- Lid of a drone's motor pod: seats the motor and cools the speed controller beneath.
- Datum: motor axis, x outward along the arm.
- Motor: foot 27.6 mm across; M3 threads at (5.66, 5.66), (-6.72, 6.72), (-5.66, -5.66), (6.72, -6.72). Its shaft and a 7 mm circlip turn just below the foot, the shaft 2 mm deep. It has four vents, 8 × 4 mm, at x = ±9.8 and y = ±9.8; the motor's leads come down through the one at y = 9.8, in an 8 × 4 mm silicone grommet that lines the lid's opening too.
- Pod: nose radius 19 mm, narrowing inboard. M3 screws go down at (-31, ±11.6); M2.5 screws come up at (13.4, ±13.4) and need a thread.
- The arm's barrel stands through the lid's level inboard of x = -20, 15.7 mm wide.
- Loads: 13 N up, 0.2 N m about the axis, 2 W of heat from two pads below. Propeller wash above.
- 200 a year.

A plastic lid would creep under the motor's screws and hold the heat in. Aluminium 6061-T6, 2 mm thick, solves both, and gives the M2.5 nose screws four turns of thread.

The outline follows the pod 0.5 to 0.8 mm inside its edge, with ears round the four pod screws. A fork 16.2 mm wide straddles the arm's barrel, so the plate reaches back to the M3 screws. The centre hole is 8.5 mm and clears the circlip. Two 8 × 4 mm slots match two of the motor's vents: one passes the leads, the other lets air out. Two further 3.5 mm holes let air through behind the motor.

It is flat, so it is laser-cut, then drilled and tapped at the nose, tumbled and anodised black, which helps it radiate.

The part in build123d (millimetres):

```python
"""Motor plate. The pod's lid: it seats the motor and its screws on metal, and cools the speed controller."""

import math
from build123d import *

M3_HOLE = 3.2
LEAD_IN, EDGE = 0.5, 0.3
DIAGONAL = 500
MOTOR_R = DIAGONAL / 2
ARM_START, ARM_L = 63, 165
POD_R = 19
POD_TAIL = 45
TUBE_END = ARM_START + ARM_L - MOTOR_R
BARREL_END = TUBE_END + 2
POD_PINCH, POD_PINCH_BOSS = [(-31, side * 11.6) for side in (1, -1)], 7.4
POD_BOSSES = PolarLocations(POD_R, 2, -45, 180).local_locations
POD_BOSS_D = 5.5
MOTOR_PLATE_T, MOTOR_PLATE_TAIL, FORK_W, CENTRE_HOLE = 2, 27, 16.2, 8.5
AIR_HOLES = [(-15.8, side * 7) for side in (1, -1)]
AIR_HOLE_D = 3.5
MOTOR_BOLTS = [Rot(0, 0, 45 + 90 * k) * Pos(pitch / 2, 0) for k, pitch in enumerate((16, 19, 16, 19))]  # 16 x 19 pattern, M3
VENT_R, VENT_L, VENT_W = 9.8, 8, 4
ABOVE = (Align.CENTER, Align.CENTER, Align.MIN)
CUT = Mode.SUBTRACT


def polar(radius, degrees):
    return radius * math.cos(math.radians(degrees)), radius * math.sin(math.radians(degrees))


def teardrop(radius, tail, width):
    reach = math.hypot(tail, width / 2)
    x, y = polar(radius, math.degrees(math.atan2(width / 2, -tail) - math.acos(radius / reach)))
    with BuildSketch() as drop:
        with BuildLine():
            Polyline((x, y), (-tail, width / 2), (-tail, -width / 2), (x, -y))
            ThreePointArc((x, -y), (radius, 0), (x, y))
        make_face()
    return drop.sketch


def motor_plate_sketch():
    with BuildSketch() as plate:
        add(teardrop(POD_R - LEAD_IN, -POD_PINCH[0][0], MOTOR_PLATE_TAIL))
        with Locations(*POD_PINCH):
            Circle(POD_PINCH_BOSS / 2)
        with Locations(*POD_BOSSES):
            Circle(POD_BOSS_D / 2)
        with Locations((BARREL_END + EDGE, 0)):
            RectangleRounded(POD_TAIL, FORK_W, 0.5, align=(Align.MAX, Align.CENTER), mode=CUT)
        Circle(CENTRE_HOLE / 2, mode=CUT)
        with Locations(*MOTOR_BOLTS, *POD_PINCH):
            Circle(M3_HOLE / 2, mode=CUT)
        with GridLocations(0, 2 * VENT_R, 1, 2):  # under two of the motor's vents: the phase leads, and the air's way out
            SlotOverall(VENT_L, VENT_W, mode=CUT)
        with Locations(*AIR_HOLES):
            Circle(AIR_HOLE_D / 2, mode=CUT)
    return plate.sketch


with BuildPart() as plate:
    extrude(motor_plate_sketch(), amount=MOTOR_PLATE_T)
    with Locations(*POD_BOSSES):
        Cylinder(2.5 / 2, MOTOR_PLATE_T, align=ABOVE, mode=CUT)

result = plate.part
```
